A robot's wrist is tilted by a worm gear, driven by a small gear motor in line with the worm. Positions are along the worm's axis from the wheel's middle, motor side positive.

- Wheel: bronze, 40 teeth, module 1.25, for a right-hand one-start worm; 32.5 between centres.
- Angular contact bearings, 10 x 26 x 8, lie at 19.5 to 27.5 on both sides and take the thrust.
- The motor's shaft is 5 mm, reaches from 54 in to 30, and has a 2 mm key from 48 to 36.
- A sleeve of 11 bore surrounds the shaft beyond the motor-side bearing; the motor's pilot begins at 52.
- The worm goes in and out endways, from the side away from the motor.
- The wheel's torque peaks at 48 N m. The joint turns at 5 rpm, in grease, for short spells.
- 50 a year.

The centre distance fixes the pitch diameter: 2 x 32.5 - 40 x 1.25 = 15 mm. The worm slides on bronze under high pressure, so it is 42CrMo4, turned, hardened and ground on thread and journals.

The thread is 20 long. Peak thrust is 48 / 0.025 = 1,920 N. Shoulders of 11.6 beside the 10 mm journals pass it to the inner rings. They have no chamfer, because their step is only 0.8 mm high.

The motor end is a socket, so no coupling is needed. It ends at 50, short of the motor's pilot, and is bored 5.1 to a depth of 21. A slot through one wall, open at the end, takes the motor's key as the two are pushed together. Behind the bearing the shaft drops to 9.8, so it slides through the inner ring during assembly. That leaves a 2.35 mm wall round the socket.

The model, in build123d:

```python
"""Wrist worm. Its axis is z, with the wheel's middle at z = 0 and the motor toward +z."""

import math
from types import SimpleNamespace
from build123d import *

EDGE = 0.4  # chamfer on turned edges
K5 = 0.004


def worm_set(module, pitch_d, **sizes):
    """Sizes of a one-start, 40-tooth worm gearbox."""
    return SimpleNamespace(module=module, pitch_d=pitch_d, teeth=40, centres=(40 * module + pitch_d) / 2, lead=math.pi * module, **sizes)


SMALL = worm_set(1.25, 15, radius=34, corner=20, half=18, room_r=28, room=(-11, 14), wheel_w=12, wheel_r=26.9, hub=(30, 20), hub_half=22, collar_r=17, bearing=(30, 42, 7), bearings_at=(-18, 14), key=(5, 5, 12, 3),
                 thread_half=10, worm_bearing=(10, 26, 8), worm_bearing_at=19.5, plug=(28, 5), floor=37, skirt=(16, 7), relief=0, shaft=(5, 2), cover_bolts=(31, 6, 0),
                 cassette_z=8, cable_z=11, duct_d=4.5, encoder_d=40, head_turn=88)
MOUNT_GAP = 5
MOUNT_T = 12
MOTOR_SHAFT_L = 24
MOTOR_KEY = (6, 18)
X = Vector(1, 0, 0)
Z = Vector(0, 0, 1)
CUT = Mode.SUBTRACT


class Outline(BaseSketchObject):
    """A closed outline through corners (x, y), or (x, y, radius) where the corner is rounded."""

    def __init__(self, corners, mode=Mode.ADD):
        spots, runs = [Vector(c[0], c[1]) for c in corners], []
        for k, corner in enumerate(corners):
            p = spots[k]
            a, b = (spots[k - 1] - p).normalized(), (spots[(k + 1) % len(spots)] - p).normalized()
            half, r = math.radians(a.get_angle(b)) / 2, corner[2] if len(corner) > 2 else 0
            runs.append([p + a * (r / math.tan(half)), p + (a + b).normalized() * (r / math.sin(half) - r), p + b * (r / math.tan(half))] if r else [p])
        edges = []
        for run, after in zip(runs, runs[1:] + runs[:1]):
            edges += [Edge.make_three_point_arc(*run)] if len(run) == 3 else []
            edges += [Edge.make_line(run[-1], after[0])] if (run[-1] - after[0]).length > 1e-6 else []
        face = Face(Wire(edges))
        super().__init__(face if face.normal_at().Z > 0 else -face, 0, None, mode)


def eased(profile):
    """A turned profile (radius, z) with its outer square corners chamfered."""
    way = math.copysign(1, sum(a[0] * b[1] - a[1] * b[0] for a, b in zip(profile, profile[1:] + profile[:1])))
    out = []
    for before, p, after in zip(profile[-1:] + profile[:-1], profile, profile[1:] + profile[:1]):
        a, b = Vector(*before[:2]) - Vector(*p[:2]), Vector(*after[:2]) - Vector(*p[:2])
        c = p[2] if len(p) > 2 else min(EDGE, a.length / 3, b.length / 3)
        sharp = p[0] > 0 and c > 0.15 and way * a.cross(b).Z < 0 and abs(a.get_angle(b) - 90) < 1
        out += [(p[0] + c * v.X / v.length, p[1] + c * v.Y / v.length) for v in (a, b)] if sharp else [p[:2]]
    return out


def turned(profile, mode=Mode.ADD):
    """Revolves a profile about z."""
    with BuildSketch(Plane.XZ) as section:
        Outline(eased(profile))
    revolve(section.sketch, axis=Axis.Z, mode=mode)


def face(origin, normal):
    return Plane(origin, z_dir=normal)


def key_slot(shaft, z0, z1, reach):
    """An open slot through one wall of a hollow shaft end at z1, for a motor's key."""
    with BuildSketch(Plane((0, 0, z1), Z, X)) as slot:
        SlotOverall(2 * abs(z1 - z0), shaft[1] + 0.1)
    extrude(slot.sketch, reach, mode=CUT)


def worm_end(g):
    return g.floor + MOUNT_GAP + MOUNT_T - 4


def worm_blank(g):
    tip, neck, journal = g.pitch_d / 2 + g.module, g.pitch_d / 2 - 1.25 * g.module - 0.15, (g.worm_bearing[0] + K5) / 2
    seat, bottom = g.worm_bearing_at + g.worm_bearing[2], worm_end(g) + 3 - MOTOR_SHAFT_L
    return [(0, -seat), (journal, -seat), (journal, -g.worm_bearing_at), (neck, -g.worm_bearing_at, 0), (neck, -g.thread_half), (tip, -g.thread_half, g.module), (tip, g.thread_half, g.module), (neck, g.thread_half),
            (neck, g.worm_bearing_at, 0), (journal, g.worm_bearing_at), (journal, seat + 1), (journal - 0.1, seat + 2), (journal - 0.1, worm_end(g)), (g.shaft[0] / 2 + 0.05, worm_end(g)), (g.shaft[0] / 2 + 0.05, bottom), (0, bottom)]


def worm_groove_width(g, r):
    return g.lead / 2 + 0.1 * g.module + 2 * (r - g.pitch_d / 2) * math.tan(math.radians(20))


g = SMALL

root, out = g.pitch_d / 2 - 1.25 * g.module, g.pitch_d / 2 + g.module + 0.2
turns = math.ceil(g.thread_half / g.lead) + 1
path = Edge.make_helix(g.lead, g.lead, g.pitch_d / 2)
section = Face(Wire.make_polygon([(r, 0, way * worm_groove_width(g, r) / 2) for r, way in ((root, -1), (out, -1), (out, 1), (root, 1))]))
groove = Solid.sweep(section, path, is_frenet=True)
with BuildPart() as shaft:
    turned(worm_blank(g))
    for k in range(-turns, turns):
        if abs(k + 0.5) * g.lead < g.thread_half + g.lead:
            add(Pos(0, 0, k * g.lead) * groove, mode=CUT)
    key_slot(g.shaft, worm_end(g) + 3 - MOTOR_KEY[1], worm_end(g), g.worm_bearing[0])

result = shaft.part
```
